Status lamps on the circuit boards of a pipetting head have to be seen from across a room, as eight green bars in a dark window.

- Window: 2 mm thick, bent round a vertical corner with an outside radius of 33 mm and an inside radius of 31 mm.
- Slots in it: eight, 2.8 mm high, 11.5 mm apart. They run round the corner and end 4 mm past it on the front face.
- The cover outside hides the first 25° of the corner, measured from the side face. Its opening is 95 mm high, with the lowest slot centred 7 mm above its lower edge.
- Green lamps shine from inside the head.
- Behind the window 7 mm is free at the side face.
- All eight bars should go in at once, from behind, and stay lined up.
- No load. 150 a year.

Eight loose strips would each need aligning, so the bars share one back: a curved sheet 1.5 mm thick and 95 mm high that lies against the inside of the window and is glued there. It takes well under the 7 mm available.

Each bar is 2.2 mm high, 0.3 mm clear of its slot above and below. It passes through the 2 mm window and stands 0.3 mm proud of it.

The bars begin 27° round the corner, just inside the cover's opening, and end 3 mm past the corner, 1 mm short of the slots' ends.

Thin curved ribs on a curved sheet suit resin printing, in green resin. How brightly it passes the lamps' light is to be tested. No tool is needed.

The part in CadQuery (millimetres):

```python
"""Light bars, where they stand in the workstation: z is up, the front face looks toward -y and the side face toward -x.

The corner's axis is at x = -90, y = 406; the lower edge of the cover's opening is at z = 484.
"""

from math import cos, radians, sin
import cadquery as cq

WALL = 3

COVER_X = (-126, -12)
COVER_Y = (370, 470)
COVER_R = 36
WINDOW_Z = (484, 579)
COVER_C = (COVER_X[0] + COVER_R, COVER_Y[0] + COVER_R)
BARS_Z = [WINDOW_Z[0] + 7 + 11.5 * i for i in range(8)]


def polar(radius, angle, centre=(0, 0)):
    return centre[0] + radius * cos(radians(angle)), centre[1] + radius * sin(radians(angle))


def sector(z, t, inset, angle, x):
    """The plan from a ray across the cover's round corner to a place on its front."""
    outer = COVER_R - inset
    inner = outer - t
    middle = (angle + 270) / 2
    return (
        cq.Workplane("XY", origin=(0, 0, z))
        .moveTo(*polar(outer, angle, COVER_C))
        .threePointArc(polar(outer, middle, COVER_C), (COVER_C[0], COVER_C[1] - outer))
        .lineTo(x, COVER_C[1] - outer)
        .lineTo(x, COVER_C[1] - inner)
        .lineTo(COVER_C[0], COVER_C[1] - inner)
        .threePointArc(polar(inner, middle, COVER_C), polar(inner, angle, COVER_C))
        .close()
    )


result = sector(WINDOW_Z[0], 1.5, WALL + 2, 207, COVER_C[0] + 9).extrude(WINDOW_Z[1] - WINDOW_Z[0])
for z in BARS_Z:
    result = result.union(sector(z, 2.8, WALL - 0.3, 207, COVER_C[0] + 3).extrude(1.1, both=True))
```
